This middle body of a small geared robot joint holds motor, gears and controller between two covers; 2,000 a year, indoors. Heights are from the joint's rear face, x and y from the output axis, in mm. The covers are 28.5 x 46.5 (y from -35.25 to 11.25), meet it at 4.8 and 25.5, and take M2 screws on 22.5 x 40.5, the upper one also a fifth at (-11.7, -23.3). It carries a 17 x 20 motor at (0, -24), face at 21.6, with a 5 pilot, two M1.6 screws 5 either side of its axis in x, and 2.9 W of heat; a 13 x 3.5 bearing on the axis, top at 19.2, under 326 N, with a 19 gear above; bushes 3.2 across at (5.30, -18.70) and (-2.81, -20.21), flanged at 24.2; a 4.2 bush at (-4.40, -10.89), flanged at 19.2, under 341 N; a board at 9.9 to 10.9 with side sockets and M2 screws at (-6.5, 5) and (9.7, -17.2); and M2.5 mounting screws on 16 x 12 at the base, centred at 17, with two more at the front, 16 apart at height 23, and three on each side: at y -4 and -28 at height 23, and at y -28 at height 11.

Gear centres, bearing loads and motor heat all meet in this piece, so it is milled from 6061-T6 and anodised. Every bearing and bush seat is cut from the top in one set-up, together with the motor's pilot hole and two 2 mm dowel holes that locate the upper cover. The centre distances then don't depend on re-clamping.

The bearing seat is 12.99, a light press, on a shoulder 0.8 thick with an 11 hole through it. The gear runs in a 19.5 well. Over the motor the deck is 2.6 thick, enough for bush seats 2.1 deep.

From the rear come the 17.2 motor chamber and the board bay, with 1.1 side walls and a window for each socket. Two slots beside the bearing take out weight and leave 1.0 under the well.

The M2.5 base holes are blind: threaded 4.8 and drilled 5.5 deep, they stop about 0.4 from the motor chamber. The front holes, threaded 3.2 and drilled 3.9, and the side holes at y -4, threaded 3.6 and drilled 4.3, stop as close to the gear's well. The screws must therefore not bottom.

The model, in FreeCAD:

```python
"""Middle case."""

import math
import FreeCAD as App
import Part
from FreeCAD import Vector

CASE_LENGTH, CASE_WIDTH, CASE_HEIGHT = 46.5, 28.5, 34
SIDE, FRONT = CASE_WIDTH / 2, 11.25
BACK = FRONT - CASE_LENGTH
REAR_SEAM, GEAR_SEAM = 4.8, 25.5
CORNER_CHAMFER = 1
LEAD_IN = 0.3
EDGE_BREAK = 0.15
SCREW_INSET = 3
CASE_SCREWS = [(x, y) for x in (SIDE - SCREW_INSET, SCREW_INSET - SIDE) for y in (FRONT - SCREW_INSET, BACK + SCREW_INSET)]
FIFTH_SCREW = (-11.7, -23.3)
WINDOW_Y, WINDOW_LENGTH, WINDOW_HEIGHT = -5.75, 12.6, 4.9
MOUNT_ACROSS, MOUNT_RISE, MOUNT_PITCH, MOUNT_Y = 16, 12, 24, -4
MIDDLE = CASE_HEIGHT / 2
MOUNT_HIGH, MOUNT_LOW = MIDDLE + MOUNT_RISE / 2, MIDDLE - MOUNT_RISE / 2
SIDE_HOLES = [(MOUNT_Y, MOUNT_HIGH), (MOUNT_Y - MOUNT_PITCH, MOUNT_HIGH), (MOUNT_Y - MOUNT_PITCH, MOUNT_LOW)]
MOUNT_THREAD, MOUNT_COUNTERSINK = 2.5, 2.9
SIDE_THREAD_DEPTH, FRONT_THREAD_DEPTH, BASE_THREAD_DEPTH = 3.6, 3.2, 4.8
CASE_THREAD, CASE_THREAD_DEPTH = 2, 4.7
PITCHES = {1.6: 0.35, 2: 0.4, 2.5: 0.45, 3: 0.5}  # ISO metric coarse
TAP_ROOM = 1.6  # pitches of drilled hole under a thread
RECESS_RIM = 0.9
BAY_RIM = 1.1
SCREW_WALL = 1.1
OUTER_BLEND = 4.2
RECESS_DEPTH = 1.2
RECESS_LEAD_IN = 0.2
DOWELS = [(12, 4.6), (-4, -33)]  # ISO 2338 pins locate the gear cover, and enter it before the gears' journals do
DOWEL_D = 2
DOWEL_DEPTH = 2.5
DECK, DECK_AT, DECK_SIZE, DECK_BLEND = 24.2, (2, -17.5), (20, 19), 3.5  # sunk under the first gears
DECK_UNDERSIDE = 14.9
WELL_FLOOR = 19.2
WELL_D, PINION_WELL_D = 19.5, 7.2
BAY_BACK, LEDGE_WALL, CHANNEL_FLOOR = -25.2, 2.3, 18.2
CHANNELS, CHANNEL_LENGTH, CHANNEL_WIDTH = [(10.3, -5), (-10.3, -12)], 17, 5.2  # lightening beside the bearing
BEARING_D = 13
BEARING_WIDTH = 3.5
BEARING_SEAT = BEARING_D - 0.01
DECK_HOLE = 11
PINION_TEETH = 10
FINE_MODULE, OUTPUT_MODULE = 0.3, 0.5
FIRST_TEETH, SECOND_TEETH, THIRD_TEETH, OUTPUT_TEETH = 40, 45, 53, 37
MOTOR_AT, FIRST_BEARING_ANGLE, THIRD_BEARING_ANGLE = (0, -24), 45, 248
PIN_D = 2
LARGE_PIN_D = 3
BUSH_WALL = 0.6
BUSH_DEPTH = 1.6
LARGE_BUSH_DEPTH = 3.2
SEAT_ROOM = 0.5
MOTOR_FACE = 21.6
CHAMBER_D = 17.2
MOTOR_PILOT_D = 5
MOTOR_SCREW_PITCH = 10
MOTOR_SCREW_HOLE, MOTOR_COUNTERBORE, MOTOR_SCREW_SEAT = 1.8, 3.3, 22.6
MOTOR_SCREWS = [(MOTOR_AT[0] + way * MOTOR_SCREW_PITCH / 2, MOTOR_AT[1]) for way in (1, -1)]
BOARD_UNDERSIDE = 9.9
BOARD_THICKNESS = 1
BOARD_TOP = BOARD_UNDERSIDE + BOARD_THICKNESS
BOARD_SCREWS = [(-6.5, 5), (9.7, -17.2)]
BOARD_THREAD_DEPTH = 3.8


def polar(r, angle, centre=(0, 0)):
    return centre[0] + r * math.cos(math.radians(angle)), centre[1] + r * math.sin(math.radians(angle))


def heading(a, b):
    return math.degrees(math.atan2(b[1] - a[1], b[0] - a[0]))


def centres(module, teeth):
    return module * (teeth + PINION_TEETH) / 2


def apex(a, to_a, b, to_b):
    """The point at these distances from a and b, to the right of the way from a to b."""
    base = math.dist(a, b)
    return polar(to_a, heading(a, b) - math.degrees(math.acos((to_a**2 + base**2 - to_b**2) / (2 * to_a * base))), a)


FIRST_AT = polar(centres(FINE_MODULE, FIRST_TEETH), FIRST_BEARING_ANGLE, MOTOR_AT)
THIRD_AT = polar(centres(OUTPUT_MODULE, OUTPUT_TEETH), THIRD_BEARING_ANGLE)
SECOND_AT = apex(THIRD_AT, centres(FINE_MODULE, THIRD_TEETH), FIRST_AT, centres(FINE_MODULE, SECOND_TEETH))
MOUNT_HOLES = [((side * SIDE, y, z), (-side, 0, 0), SIDE_THREAD_DEPTH) for side in (1, -1) for y, z in SIDE_HOLES]
MOUNT_HOLES += [((side * MOUNT_ACROSS / 2, FRONT, MOUNT_HIGH), (0, -1, 0), FRONT_THREAD_DEPTH) for side in (1, -1)]
BASE_SCREWS = [(side * MOUNT_ACROSS / 2, z) for side in (1, -1) for z in (MOUNT_HIGH, MOUNT_LOW)]
MOUNT_HOLES += [((x, BACK, z), (0, 1, 0), BASE_THREAD_DEPTH) for x, z in BASE_SCREWS]


def rounded(corners):
    """A polygon through corners (x, y, radius)."""
    points = [Vector(x, y, 0) for x, y, radius in corners]
    arcs = []
    for i, corner in enumerate(corners):
        radius, point = corner[2], points[i]
        before = (points[i - 1] - point).normalize()
        after = (points[(i + 1) % len(points)] - point).normalize()
        half_angle = before.getAngle(after) / 2
        inward = (before + after).normalize()
        tangent = radius / math.tan(half_angle)
        middle = point + inward * (radius / math.sin(half_angle) - radius)
        arcs.append((point + before * tangent, middle, point + after * tangent))
    edges = []
    for i, arc in enumerate(arcs):
        edges.append(Part.Arc(*arc).toShape())
        edges.append(Part.LineSegment(arc[2], arcs[(i + 1) % len(arcs)][0]).toShape())
    return Part.Face(Part.Wire(edges))


def case_outline():
    c = CORNER_CHAMFER
    points = [
        (SIDE, BACK + c), (SIDE, FRONT - c), (SIDE - c, FRONT), (c - SIDE, FRONT),
        (-SIDE, FRONT - c), (-SIDE, BACK + c), (c - SIDE, BACK), (SIDE - c, BACK),
    ]
    return Part.Face(Part.makePolygon([Vector(x, y, 0) for x, y in points + points[:1]]))


def corner_cut(rim):
    """The legs of the diagonal by which a room steps round a corner screw."""
    return (SCREW_WALL + rim) * math.sqrt(2) + 2 * (SCREW_INSET - rim)


def room_corners(rim, back=None, ledges=False):
    """A room that leaves a wall of rim and steps round the corner screws; back ends it square. ledges: it leaves seats for the board's two screws."""
    half, r, cut = SIDE - rim, OUTER_BLEND - rim, corner_cut(rim)
    top, bottom = FRONT - rim, BACK + rim
    left = half + top + BOARD_SCREWS[0][0] - BOARD_SCREWS[0][1] + LEDGE_WALL * math.sqrt(2) if ledges else cut
    corners = [(half, top - cut, r), (half - cut, top, r), (left - half, top, r), (-half, top - left, r)]
    if ledges:
        x, y = BOARD_SCREWS[1][0] - LEDGE_WALL, BOARD_SCREWS[1][1] + LEDGE_WALL
        return corners + [(-half, back, r), (x, back, r), (x, y, LEDGE_WALL), (half, y, r)]
    if back is not None:
        return corners + [(-half, back, r), (half, back, r)]
    return corners + [(-half, bottom + cut, r), (cut - half, bottom, r), (half - cut, bottom, r), (half, bottom + cut, r)]


def room(rim, **how):
    return rounded(room_corners(rim, **how))


def deck_outline():
    (x, y), (length, width) = DECK_AT, DECK_SIZE
    return rounded([(x + i * length / 2, y + j * width / 2, DECK_BLEND) for i, j in ((1, -1), (1, 1), (-1, 1), (-1, -1))])


def lightening_channel(place):
    x, y = place
    r = CHANNEL_WIDTH / 2
    high, low = y + CHANNEL_LENGTH / 2 - r, y - CHANNEL_LENGTH / 2 + r
    return Part.Face(Part.Wire([
        Part.LineSegment(Vector(x + r, low, 0), Vector(x + r, high, 0)).toShape(),
        Part.Arc(Vector(x + r, high, 0), Vector(x, high + r, 0), Vector(x - r, high, 0)).toShape(),
        Part.LineSegment(Vector(x - r, high, 0), Vector(x - r, low, 0)).toShape(),
        Part.Arc(Vector(x - r, low, 0), Vector(x, low - r, 0), Vector(x + r, low, 0)).toShape(),
    ]))


def prism(outline, low, high):
    return outline.translated(Vector(0, 0, low)).extrude(Vector(0, 0, high - low))


def upright(d, place, low, high):
    """A vertical cylinder between two heights."""
    return Part.makeCylinder(d / 2, high - low, Vector(place[0], place[1], low))


def tap_drill(thread):
    return round(thread - PITCHES[thread], 2)


def drilled_depth(thread, depth):
    return round(depth + TAP_ROOM * PITCHES[thread], 1)


def point_length(d):
    return d / 2 / math.tan(math.radians(59))


def tapped(thread, depth, countersink=0):
    """The room of a blind tapped hole, down from its mouth."""
    drill, drilled = tap_drill(thread), drilled_depth(thread, depth)
    point = point_length(drill)
    hole = upright(thread, (0, 0), -depth, 0)
    hole = hole.fuse(upright(drill, (0, 0), -drilled, 0))
    hole = hole.fuse(Part.makeCone(0, drill / 2, point, Vector(0, 0, -drilled - point)))
    if countersink:
        hole = hole.fuse(Part.makeCone(0, countersink / 2, countersink / 2, Vector(0, 0, -countersink / 2)))
    return hole.removeSplitter()


def seat(d, depth, lead=LEAD_IN):
    """The room of a flat-bottomed bore with a lead-in, down from its mouth."""
    bore = upright(d, (0, 0), -depth, 0)
    return bore.fuse(Part.makeCone(d / 2, d / 2 + lead, lead, Vector(0, 0, -lead))).removeSplitter()


def bush_seat(pin, depth):
    return seat(pin + 2 * BUSH_WALL, depth + SEAT_ROOM, EDGE_BREAK)


def from_below(places, height):
    """Places for a hole that goes up into a face which looks down."""
    return [App.Placement(Vector(x, y, height), App.Rotation(Vector(1, 0, 0), 180)) for x, y in places]


def from_above(places, height):
    return [App.Placement(Vector(x, y, height), App.Rotation()) for x, y in places]


def placed(shape, places):
    return [shape.transformed(place.toMatrix()) for place in places]


case = prism(case_outline(), REAR_SEAM, GEAR_SEAM)

# Gear deck
case = case.cut(prism(deck_outline(), DECK, GEAR_SEAM))
case = case.cut([
    upright(WELL_D, (0, 0), WELL_FLOOR, GEAR_SEAM),
    upright(PINION_WELL_D, THIRD_AT, WELL_FLOOR, GEAR_SEAM),
])
case = case.cut(placed(seat(BEARING_SEAT, BEARING_WIDTH), from_above([(0, 0)], WELL_FLOOR)))
case = case.cut(upright(DECK_HOLE, (0, 0), REAR_SEAM, GEAR_SEAM))
case = case.cut(placed(bush_seat(PIN_D, BUSH_DEPTH), from_above([FIRST_AT, SECOND_AT], DECK)))
case = case.cut(placed(bush_seat(LARGE_PIN_D, LARGE_BUSH_DEPTH), from_above([THIRD_AT], WELL_FLOOR)))
case = case.cut(placed(seat(DOWEL_D, DOWEL_DEPTH + SEAT_ROOM), from_above(DOWELS, GEAR_SEAM)))

# Board bay and socket windows
case = case.cut(prism(room(RECESS_RIM), REAR_SEAM, REAR_SEAM + RECESS_DEPTH)).removeSplitter()
seam = min(case.Faces, key=lambda face: face.CenterOfMass.z)
mouth_wire = min(seam.Wires, key=lambda wire: wire.Length)
case = case.makeChamfer(RECESS_LEAD_IN, mouth_wire.Edges)
case = case.cut(prism(room(BAY_RIM, back=BAY_BACK), REAR_SEAM, BOARD_TOP))
case = case.cut(prism(room(BAY_RIM, back=BAY_BACK, ledges=True), BOARD_TOP, DECK_UNDERSIDE))
for place in CHANNELS:
    case = case.cut(prism(lightening_channel(place), DECK_UNDERSIDE, CHANNEL_FLOOR))
case = case.cut(Part.makeBox(CASE_WIDTH, WINDOW_LENGTH, WINDOW_HEIGHT, Vector(-SIDE, WINDOW_Y - WINDOW_LENGTH / 2, REAR_SEAM)))

# Motor chamber
case = case.cut(upright(CHAMBER_D, MOTOR_AT, REAR_SEAM, MOTOR_FACE))
case = case.cut(placed(seat(MOTOR_PILOT_D, DECK - MOTOR_FACE), from_below([MOTOR_AT], MOTOR_FACE)))
for place in MOTOR_SCREWS:
    case = case.cut(upright(MOTOR_SCREW_HOLE, place, MOTOR_FACE, DECK))
    case = case.cut(upright(MOTOR_COUNTERBORE, place, MOTOR_SCREW_SEAT, DECK))

# Tapped holes
case_screw_places = from_above([*CASE_SCREWS, FIFTH_SCREW], GEAR_SEAM) + from_below(CASE_SCREWS, REAR_SEAM)
case = case.cut(placed(tapped(CASE_THREAD, CASE_THREAD_DEPTH), case_screw_places))
case = case.cut(placed(tapped(CASE_THREAD, BOARD_THREAD_DEPTH), from_below(BOARD_SCREWS, BOARD_TOP)))
for mouth, way, depth in MOUNT_HOLES:
    place = App.Placement(Vector(*mouth), App.Rotation(Vector(0, 0, -1), Vector(*way)))
    case = case.cut(placed(tapped(MOUNT_THREAD, depth, MOUNT_COUNTERSINK), [place]))

result = case.removeSplitter()
Part.show(result)
```
